- This part carries one complete exoskeleton leg beside the pelvis and lets it tilt sideways.
- Datum: hip pin axis; x rearward, y up.
- It rolls on a fore-and-aft axis at y = 50, on 10 mm shoulder screws (M8) in bushes whose faces stand at x = −22.2 and 395.2.
- Its sideways stops at x = 150 to 175 expect a body 36 mm wide, with its top at y = 72.
- A 25 mm hand grip runs above it at y = 97. Fingers close round the grip between x = 5 and 137.
- Hip pin: 20 mm, fixed here; the thigh swings 47 mm outboard of the roll axis. Round the pin, a 25.5 mm spacer sits 7 mm deep in the outer face, and the 24 mm washer of the pin's M12 nut sits 7 mm deep in the inner face. The thigh's end stop meets a 12 mm pin at (7.5, 28).
- Hip cylinder's bracket on the outer face: an 18 mm spigot, 5 mm long, at (381, 42), and M6 bolts at (386.6, 19.7) and (375.4, 64.3). Force: 2.9 kN driving, 5.5 kN braked.
- Measuring leg on the inner face: M6 bolts at (26, 0) and (26, −22).
- 4 a year, for left and right legs.

Everything hangs on one long body, so I mill it from aluminium plate 36 mm thick, with half the outline from each side. It is 417 mm long and 60 mm high behind, with a block at the front that drops to y = −35 round the hip pin and the measuring leg's bolts.

Under the grip the top is cut down to y = 54. That leaves 30 mm for fingers, where the full height would leave 12. The remaining section is 42 × 36 mm. With the cylinder braked at a 70 mm lever it sees at most 385 Nm upright and 5.5 kN × 47 mm = 258 Nm sideways. With the 5.5 kN along the arm, that stays under 70 N/mm².

The spigot's bore takes the cylinder's push and pull, so the M6 bolts see no shear and only hold the bracket flat. That bore and the 26 mm recess round the hip pin are cut in both faces, so one part serves either leg. The roll screws' shoulders sit 10 mm deep in the ends, which keeps bending off their threads. An M6 set screw from the front locks the hip pin.

CAD program (build123d, mm):

```python
"""Hip arm. Rolls between its hangers, and carries the hip pin, the hip cylinder and the inner leg. The same on both sides."""

import math
from build123d import *

ROLL_UP = 50
INNER_HIP = (26, -105)  # behind and below the outer hip axis
HIP_TAIL = (381, 42)
PITCH = {3: 0.5, 4: 0.7, 5: 0.8, 6: 1.0, 8: 1.25, 10: 1.5}
CLEARANCE = {3: 3.4, 4: 4.5, 5: 5.5, 6: 6.6, 8: 9.0}
TAP_DRILL = {3: 2.5, 4: 3.3, 5: 4.2, 6: 5.0, 8: 6.8, 10: 8.5}
DRILL_POINT = 0.3  # height of a 118 degree point, times the diameter
LEAD_IN = 0.4  # chamfer on bores and shaft ends
PRESS = 0.025  # seats of dowels are reamed this much under size
BEARING_BORE = 20
HIP_STOP_R = 29
HIP_STOP_ANGLE = 75
HIP_STOP_D = 12
PIVOT_D = 10
PIVOT_THREAD_L = 13
PIVOT_SEAT = 10
PIVOT_TAP_L = PIVOT_SEAT + PIVOT_THREAD_L + 2
ARM_T, ARM_FRONT, ARM_REAR, ARM_TOP, ARM_BOTTOM = 36, -22, 395, 72, 12
FINGER_ROOM, FINGER_FLOOR = (5, 137), 54  # the arm is cut away under the grip, so that it cannot pinch
ARM_BLOCK_REAR, ARM_BLOCK_BOTTOM, ARM_RECESS = 42, -35, (26, 7)
ANCHOR_BOLT = 23
ANCHOR_TILT = 14
ANCHOR_BORE, ANCHOR_BORE_L = 18, 5.5  # H7, in both faces of the arm, which serves either leg
INNER_HANGER_BOLTS = (83, 105)


def polar(radius, degrees):
    return Vector(radius * math.cos(math.radians(degrees)), radius * math.sin(math.radians(degrees)))


def straights(circles, closed=True):
    """The straight runs (start, end, heading) of a line led anticlockwise round circles (x, y, r); r < 0 is a hollow."""
    runs = []
    for (x1, y1, r1), (x2, y2, r2) in zip(circles, circles[1:] + circles[:1] * closed):
        heading = math.degrees(math.atan2(y2 - y1, x2 - x1) - math.asin((r2 - r1) / math.hypot(x2 - x1, y2 - y1)))
        runs.append((Vector(x1, y1) + polar(r1, heading - 90), Vector(x2, y2) + polar(r2, heading - 90), heading))
    return runs


def turn_between(before, after, radius):
    """Degrees through which the line turns on a circle between two runs."""
    return (after[2] - before[2]) % 360 if radius > 0 else -((before[2] - after[2]) % 360)


def trace(circles, shift=0.0, closed=True):
    """The edges of that line, shifted to its left."""
    runs, edges = straights(circles, closed), []
    for k, (start, end, heading) in enumerate(runs):
        aside = polar(shift, heading + 90)
        edges.append(Edge.make_line(start + aside, end + aside))
        x, y, r = circles[(k + 1) % len(circles)]
        if r:
            turn = turn_between(runs[k], runs[(k + 1) % len(runs)], r)
            edges.append(Edge.make_three_point_arc(*(Vector(x, y) + polar(r - shift, heading - 90 + turn * f) for f in (0, 0.5, 1))))
    return edges


def outline(circles):
    return Face(Wire(trace(circles)))


def half_section(profile):
    """The face in XZ inside (r, z) points; a third value is the radius of an arc that ends there."""
    with BuildSketch(Plane.XZ) as section:
        with BuildLine():
            for a, b in zip(profile, profile[1:] + profile[:1]):
                RadiusArc(a[:2], b[:2], -b[2]) if len(b) > 2 else Line(a[:2], b[:2])
        make_face()
    return section.sketch


def blind_hole(d, depth):
    """The room of a drilled hole down -z, with its point."""
    return Solid.revolve(half_section([(0, 0), (0, -depth - DRILL_POINT * d), (d / 2, -depth), (d / 2, 0)]).face(), 360, Axis.Z)


def tapped_hole(d, depth):
    """The room of a blind tapped hole down -z, drilled three pitches deeper."""
    return blind_hole(TAP_DRILL[d], depth + 3 * PITCH[d]) + Solid.make_cylinder(d / 2, depth, Plane.XY.offset(-depth))


def seat(d, length):
    """The room of a bore through a plate that is centred on z = 0, with a lead-in at both ends."""
    r, z = d / 2, length / 2
    profile = [(0, -z), (r + LEAD_IN, -z), (r, LEAD_IN - z), (r, z - LEAD_IN), (r + LEAD_IN, z), (0, z)]
    return Solid.revolve(half_section(profile).face(), 360, Axis.Z)


def across(at, way):
    """A place at a point, with its z along a direction."""
    return Plane(at, z_dir=way).location


HIP_STOP = polar(HIP_STOP_R, HIP_STOP_ANGLE)
ARM_HANGER_BOLTS = [(INNER_HIP[0], INNER_HIP[1] + y) for y in INNER_HANGER_BOLTS]
ARM_ANCHOR_BOLTS = [tuple(Vector(HIP_TAIL) + polar(ANCHOR_BOLT, ANCHOR_TILT + turn))[:2] for turn in (-90, 90)]
ARM_OUTLINE = [
    (ARM_FRONT + 2, ARM_BLOCK_BOTTOM + 2, 2), (ARM_BLOCK_REAR - 2, ARM_BLOCK_BOTTOM + 2, 2), (ARM_BLOCK_REAR + 12, ARM_BOTTOM - 12, -12),
    (ARM_REAR - 2, ARM_BOTTOM + 2, 2), (ARM_REAR - 2, ARM_TOP - 2, 2), (FINGER_ROOM[1] + 3, ARM_TOP - 3, 3), (FINGER_ROOM[1] - 12, FINGER_FLOOR + 10, -10),
    (FINGER_ROOM[0] + 12, FINGER_FLOOR + 10, -10), (FINGER_ROOM[0] - 3, ARM_TOP - 3, 3), (ARM_FRONT + 2, ARM_TOP - 2, 2),
]

with BuildPart() as arm:
    extrude(outline(ARM_OUTLINE), ARM_T / 2, both=True)
    with Locations(*[across((0, 0, side * ARM_T / 2), (0, 0, side)) for side in (-1, 1)]):
        CounterBoreHole(BEARING_BORE / 2, ARM_RECESS[0] / 2, ARM_RECESS[1])
    with Locations(HIP_STOP):
        add(seat(HIP_STOP_D - PRESS, ARM_T), mode=Mode.SUBTRACT)
    with Locations(*ARM_HANGER_BOLTS, *ARM_ANCHOR_BOLTS):
        Hole(CLEARANCE[6] / 2)
    with Locations(*[across((*HIP_TAIL, side * ARM_T / 2), (0, 0, side)) for side in (-1, 1)]):
        Hole(ANCHOR_BORE / 2, ANCHOR_BORE_L)
    chamfer(arm.edges(Select.LAST).group_by(lambda edge: abs(edge.center().Z))[-1], LEAD_IN)
    with Locations(across((ARM_FRONT, ROLL_UP, 0), (-1, 0, 0)), across((ARM_REAR, ROLL_UP, 0), (1, 0, 0))):
        add(tapped_hole(8, PIVOT_TAP_L), mode=Mode.SUBTRACT)
        Hole(PIVOT_D / 2, PIVOT_SEAT)
    with Locations(across((ARM_FRONT, 0, 0), (-1, 0, 0))):
        Hole(6 / 2, -ARM_FRONT)

result = arm.part
```
